On a press brake's back gauge, a carriage slides along a fixed 50 mm tube, driven by a ball screw 82 mm below it. One part on the tube must stop the carriage at the front, hold the end switch and carry the screw's front bearing.

Datum: screw axis, on the face that the carriage meets; x to the left, y forward, z up.

- Tube: axis at z = 82, with an 8.2 mm dimple on top at y = 7.5.
- Bearing 6003 (17 x 35 x 10), free to float lengthwise.
- Rubber buffer, 20 mm across, lands at x = 22, z = 42 with up to 2.7 kN.
- A 10 mm pin passes through at x = -22, z = 42. An M8x1 proximity switch must look at it from the right, at y = 7.5.
- A belt guard's wall stands at y = 20. The guard goes on after this part and is slid forward over it: its slot, open at the top, is 56 mm wide and reaches down to z = -28, and the guard's top lies at z = 30.

300 a year.

Everything lies in one plane, so this is a flat plate: 15 mm of S235, which leaves 5 mm to the belt guard. It is laser-cut, with the tube's hole undersize. That hole and the bearing's seat are then bored in one set-up, since their spacing keeps the screw parallel to the tube.

The 35 mm seat runs right through, so the 10 mm bearing can float. Around it the plate narrows to 50 mm, which leaves a 7.5 mm wall and lets the belt guard's slot pass with 3 mm on each side. From z = 32 upward, 2 mm above the guard, it is 70 mm wide, so the whole buffer lands on metal.

An M8 screw from above stands in the tube's dimple. It takes the 2.7 kN in shear, about 82 N/mm² on its core, instead of relying on friction. The pin has a 13 mm hole, and the switch screws in from the side to meet it.

The part in OpenSCAD (millimetres):

```openscad
// Gauge collar. On the right guide tube: the forward stop, the seat of its end switch, and the hanger of the screw's front bearing.

$fn = 96;

SCREW_Z = 576;
TUBE_Z = 658;
TUBE_D = 50;
TUBE_UP = TUBE_Z - SCREW_Z;
TRIP_X = 22;
TRIP_Z = 42;
TRIP_HOLE = 13;
SENSOR_IN = 7.5;
END_PLATE_HALF = 35;
COLLAR_T = 15;
COLLAR_NECK = 50;

top = TUBE_UP + 37;
shoulder = TRIP_Z - 10;
neck = COLLAR_NECK / 2;
eps = 0.01;

module neck_outline() {
    radius = neck - 1;
    hull() {
        for (side = [-1, 1])
            translate([side * (neck - radius), radius - neck]) circle(radius);
        translate([-neck, 0]) square([2 * neck, shoulder + 2]);
    }
}

module head_outline() {
    hull()
        for (side = [-1, 1]) {
            translate([side * (END_PLATE_HALF - 2), shoulder + 2]) circle(2);
            translate([side * (END_PLATE_HALF - 4), top - 4]) circle(4);
        }
}

module outline() {
    // round the inner corners between neck and shoulders
    offset(r = -2) offset(delta = 2) {
        neck_outline();
        head_outline();
    }
}

difference() {
    translate([0, COLLAR_T, 0]) rotate([90, 0, 0]) linear_extrude(COLLAR_T)
        difference() {
            outline();
            translate([0, TUBE_UP]) circle(d = TUBE_D);
            circle(d = 35);  // housing seat 6003; the bearing floats
            translate([-TRIP_X, TRIP_Z]) circle(d = TRIP_HOLE);
        }

    // sensor M8
    translate([-END_PLATE_HALF - eps, SENSOR_IN, TRIP_Z]) rotate([0, 90, 0])
        cylinder(d = 8, h = END_PLATE_HALF - TRIP_X + eps);

    translate([0, COLLAR_T / 2, TUBE_UP])
        cylinder(d = 8, h = top - TUBE_UP + eps);
}
```
